Users of a centrifuge want to see whether the rotor has stopped before they open the lid. This part closes a 32 mm hole in the flat top of the lid, an ABS wall 3.5 mm thick, and must stay clear to look through. The line of sight runs straight down to a 36 mm opening 56 mm below the lid's top. Hands, tube racks and dropped tools will strike it, and it is wiped with 70% ethanol. It must also keep liquid on the lid from running inside. We fit 1,000 a year.

Polycarbonate is clear and takes knocks that would crack glass or acrylic. Injection moulding forms window, rim and spigot in one piece, with the gate on the rim and away from the view.

The window is 2 mm thick and 28 mm across. A rim rises round it to 3.5 mm, so a rack set down on the lid touches the rim before the window. The flange is 40 mm wide and covers the hole's edge by 4 mm all round, which gives a broad ring for glue and keeps liquid out.

Below, a hollow spigot of 31.8 mm centres the part in the 32 mm hole. It is 5 mm deep, so it passes right through the 3.5 mm wall, and its end is tapered to find the hole. Its wall is about 2 mm, which leaves nearly the full 28 mm to look through.

The model, in build123d:

```python
"""Sight glass."""

from build123d import *

GLASS_D = 32


def outline(*corners):
    """A face through corners (x, y) or (x, y, radius)."""
    with BuildSketch() as face:
        Polygon(*[c[:2] for c in corners], align=None)
        for x, y, radius in (c for c in corners if len(c) == 3):
            fillet(face.vertices().sort_by_distance((x, y, 0))[0], radius)
    return face.sketch


def turned(*corners):
    """A body of revolution through corners (r, z) or (r, z, radius)."""
    with BuildPart() as body:
        with BuildSketch(Plane.XZ):
            add(outline(*corners))
        revolve(axis=Axis.Z)
    return body.part


r = GLASS_D / 2

result = turned((0, 2), (14, 2), (15, 3.5), (20, 3.5, 1), (20.1, 0), (r - 0.1, 0), (r - 0.1, -3), (r - 0.4, -5), (r - 2, -5), (r - 2.1, 0), (0, 0))
```
